- Pressure tube of a hydraulic cylinder that relieves a robot's shoulder.
- Inside runs a piston 46 mm long with an 80 mm U-ring and two guide bands. It needs 154 mm of free travel.
- Datum: either end face; both ends are alike. A cover's spigot, 79.94 across, enters 15 mm deep and has an O-ring 7 to 11 mm from the face.
- Four M12 tie screws, on a 116 mm circle, pass outside and clamp the covers onto the end faces.
- Oil on one side at 100 to 162 bar; a burst disc opens at 240 bar. The other side breathes air.
- Seals and O-rings are pushed in from the ends and must not be cut.
- Outside: daily hose water.
- Yearly need: 600.

Length follows from what goes inside: 46 of piston, 154 of travel and two spigots of 15 make 230 mm.

I start from seamless S355 tube, turn the ends and bore from both sides, and hone the bore to 80 for the U-ring. Solid bar would turn most of its weight into chips.

The tie screws' shanks begin 52 mm from the axis, so the outside can't exceed 104; I take 100. At the burst disc's 240 bar, the stress at the bore is 24 x (50² + 40²) / (50² - 40²) = 109 MPa, less than a third of the yield strength.

Each mouth opens by 1.5 mm a side over 4 mm, about 20°, so seals and O-rings are squeezed gradually on their way in. The cone ends 3 mm before the O-ring, which therefore seals on the honed bore. There are no ports or threads in the wall. The outside is painted.

The model, in CadQuery:

```python
"""Balancer barrel."""

import cadquery as cq

BORE = 80
BARREL = 100
BARREL_LENGTH = 230
BARREL_LEAD_IN = (1.5, 4)  # at 20 degrees, for the seals

r, (flare, length) = BORE / 2, BARREL_LEAD_IN
b, edge = BARREL / 2, 1

result = (
    cq.Workplane("XZ")
    .polyline(
        [
            (b - edge, 0),
            (b, edge),
            (b, BARREL_LENGTH - edge),
            (b - edge, BARREL_LENGTH),
            (r + flare, BARREL_LENGTH),
            (r, BARREL_LENGTH - length),
            (r, length),
            (r + flare, 0),
        ]
    )
    .close()
    .revolve(360, (0, 0, 0), (0, 1, 0))
)
```
